An encoder reads a motor's angle from a round magnet, 6 mm across and 2.5 thick, that turns with the motor's rear shaft. This part carries the magnet. The shaft is 5 mm across and stands 5.5 mm out of the motor's end face; the magnet's outer face must lie 9 mm from that face, which is 2 mm from the sensor's board. It turns at up to 2,400 rpm inside a fixed opening of 10.2 mm, and must not disturb the magnet's field. The load is only the magnet's own inertia. 3,000 are needed a year.

Steel would draw the field away from the sensor, so the hub is aluminium, turned and bored from both ends. At 9 mm outside it clears the opening by 0.6 mm a side.

It is 8.5 mm long. The shaft enters 5 mm deep, which leaves 0.5 mm between hub and motor and puts the magnet's face at 9 mm. The magnet lies flush in a seat 2.5 mm deep.

With so little load, both joints are bonded. The shaft's bore is 5.03 mm, a close gap for retaining compound that still centres the hub; the magnet's seat is 6.12 mm. A 3 mm hole through the 1 mm web between them lets air and spare compound escape as the hub goes onto the shaft, whose end then shuts it. The magnet follows, once the spare compound is wiped from its seat. Its own compound goes on the seat's floor, not on the wall, so that the air leaves round the magnet, which is held flush until the compound has set.

CAD program (CadQuery, mm):

```python
"""Magnet hub. Z = 0 is the magnet's end; the other end is bonded to the motor's rear shaft with retaining compound."""

import cadquery as cq

LEAD_IN = 0.3
MOTOR_SHAFT = 5
HUB_D, HUB_L, HUB_GRIP, MAGNET_D, MAGNET_T = 9, 8.5, 5, 6, 2.5
HUB_BORE, HUB_VENT, MAGNET_SEAT = MOTOR_SHAFT + 0.03, 3, MAGNET_D + 0.12

hub = (
    cq.Workplane("XY")
    .circle(HUB_D / 2)
    .extrude(HUB_L)
    .edges("%CIRCLE")
    .chamfer(LEAD_IN)
    .faces("<Z")
    .workplane()
    .hole(HUB_VENT)
    .faces("<Z")
    .workplane()
    .hole(MAGNET_SEAT, MAGNET_T)
    .faces(">Z")
    .workplane()
    .cskHole(HUB_BORE, MOTOR_SHAFT + 2 * LEAD_IN, 90, HUB_GRIP)
)

result = hub
```
